At each end of a serving robot's base, a carrier holds two swivel casters above the steel floor plate; 2,000 are needed a year, one shape for both ends. With x outward from the robot's axis and z up from the floor plate's top, the caster plates bolt up against z = 64 with M5 at (156±17.5, 80±27.5) and mirrored at −y, and each caster sweeps a 56 mm radius below; 7 mm post spigots pass at (156, ±156), M5 screws come up through the floor plate at (91, ±30), and M4 screws from below hold a prop at (206, ±28) and a sensor plate at (150±25, ±39), whose 77 mm sensor looks up through the carrier at (150, 0). If the loaded robot rocks onto one end, each caster passes up 360 N, 18 mm off its swivel; the battery reaches x = 56, the covers leave a radius of 231.5 mm, and the floor is mopped wet.

Everything hangs from one level 64 mm above the floor plate, so a sheet folded twice does the job: a long top flange, an upright web at x = 72 and a short foot. It is laser-cut from 4 mm S235, bent, and powder coated against wet floors. All threads and the two 7.2 mm spigot holes are plugged for coating: powder 0.06 to 0.1 mm thick would take 0.12 to 0.2 mm of a spigot's 0.2 mm play.

If posts and prop carried nothing, two casters would bend the 150 mm wide root with 720 N × 98 mm = 71 N m. On 150 × 4 mm that is 176 MPa, under the steel's 235.

The flange spreads into two ears that reach the posts. A 79 mm hole lets the sensor through. Caster, prop and sensor-plate screws go into threads tapped in the flange, so they can be driven from below. The foot takes M5 nuts, pressed in before coating because powder would narrow their 6.4 mm holes, and its outer corners are cut away to keep clear of the swinging casters. Cuts that began at x = 82 would leave the foot only 10 mm long at the ends of its bend, where a press brake needs about 18 mm for 4 mm sheet, so the ends would slip into the die and bow. So the foot stays 150 mm wide out to x = 94, which makes it 22 mm long there, and its corners are cut from there to (101, ±60), which still clears the casters' sweep by 2.5 mm.

The model, in build123d:

```python
"""Wing. Carries two casters between two deck posts; the lidar looks up through the front one.

Here z = 0 is the ground: the floor plate's top, from which the brief measures, lies at FLOOR_Z = 42.
"""

from build123d import *

def corners(x, y):
    return [(x, y), (x, -y), (-x, y), (-x, -y)]


BODY_R = 232  # the folded section is drawn this far to each side, then trimmed
SKIRT_Z = 35
SKIRT_T = 3
CHASSIS_Z = SKIRT_Z + SKIRT_T
CHASSIS_T = 4
FLOOR_Z = CHASSIS_Z + CHASSIS_T
POST_XY = 156
SPIGOT_D = 7
LIDAR_X = 150
LIDAR_D = 77
LIDAR_PLATE_SCREW = (25, 39)
CASTER_AT = (156, 80)
CASTER_SCREW = (17.5, 27.5)
WING_T, WING_Z, WING_X, WEB_X, WEB_W, WING_FOOT_X, WING_SCREW = 4, 110, 220, 72, 150, 101, (91, 30)
BRACKET_W = 72
BRACKET_SCREW = (206, 15)
BRACKET_TOP_SCREW = (BRACKET_SCREW[0], 28)


def around(centre, x, y):
    return [(centre[0] + dx, centre[1] + dy) for dx, dy in corners(x, y)]


CLINCH_HOLE = {3: 4.2, 4: 5.4, 5: 6.4}
POSTS = corners(POST_XY, POST_XY)
CASTERS = corners(*CASTER_AT)
BRACKET_TOP_SCREWS = corners(*BRACKET_TOP_SCREW)
CASTER_SCREWS = [at for caster in CASTERS for at in around(caster, *CASTER_SCREW)]
WING_SCREWS = corners(*WING_SCREW)
LIDAR_PLATE_SCREWS = around((LIDAR_X, 0), *LIDAR_PLATE_SCREW)
WING_TAPS = {5: [(x, y) for x, y in CASTER_SCREWS if x > 0], 4: BRACKET_TOP_SCREWS[:2] + LIDAR_PLATE_SCREWS}


def fold(points, thickness, radius=0):
    """The section of a bent sheet. points run along one face, as sharp corners; the metal lies to their left."""
    points, radius = [Vector(p) for p in points], radius or thickness
    ways = [(b - a).normalized() for a, b in zip(points, points[1:])]
    left = [Vector(-w.Y, w.X) for w in ways]
    other = [p + (a + b) * (thickness / (1 + a.dot(b))) for p, a, b in zip(points, [left[0], *left], [*left, left[-1]])]
    with BuildSketch() as section:
        with BuildLine():
            Polyline(*points, *other[::-1], close=True)
        make_face()
        for k in range(1, len(points) - 1):
            inner, outer = (other[k], points[k]) if ways[k - 1].cross(ways[k]).Z > 0 else (points[k], other[k])
            fillet(section.vertices().sort_by_distance(inner)[0], radius)
            fillet(section.vertices().sort_by_distance(outer)[0], radius + thickness)
    return section.sketch


WING_FOLD = [(WING_X, WING_Z), (WEB_X, WING_Z), (WEB_X, FLOOR_Z), (WING_FOOT_X, FLOOR_Z)]
WING_EAR, WING_ROOT_X = 9, WEB_X + 16

edge = [(WEB_X - 10, WEB_W / 2), (WING_ROOT_X, WEB_W / 2), (POST_XY - 22, POST_XY - 36), (POST_XY - WING_EAR, POST_XY + WING_EAR),
        (POST_XY + WING_EAR - 3, POST_XY + WING_EAR), (CASTER_AT[0] + 30, CASTER_AT[1] + 38), (WING_X, BRACKET_W / 2)]
with BuildPart() as part:
    with BuildSketch(Plane.XZ):
        add(fold(WING_FOLD, WING_T))
    extrude(amount=BODY_R, both=True)
    with BuildSketch() as plan:
        Polygon(*[(x, -y) for x, y in edge], *edge[::-1], align=None)
        fillet([v for v in plan.vertices() if v.X > WEB_X], 8)
    extrude(amount=WING_Z + 1, mode=Mode.INTERSECT)
    with BuildSketch(Plane.XY.offset(WING_Z)):
        for diameter, places in [(SPIGOT_D + 0.2, POSTS[:2]), (LIDAR_D + 2, [(LIDAR_X, 0)]), *WING_TAPS.items()]:
            with Locations(places):
                Circle(diameter / 2)
    extrude(amount=-WING_T, mode=Mode.SUBTRACT)
    with BuildSketch(Plane.XY.offset(FLOOR_Z)):  # the foot keeps clear of the casters, and is long enough at its bend's ends for the press brake
        Polygon((WING_ROOT_X - 6, WEB_W / 2), (WING_ROOT_X + 6, WEB_W / 2), (WING_FOOT_X, WING_SCREW[1] + 30), (WING_FOOT_X, WEB_W), (WING_ROOT_X - 6, WEB_W), align=None)
        mirror(about=Plane.XZ)
        with Locations(WING_SCREWS[:2]):
            Circle(CLINCH_HOLE[5] / 2)
    extrude(amount=WING_T, mode=Mode.SUBTRACT)

result = part.part
```
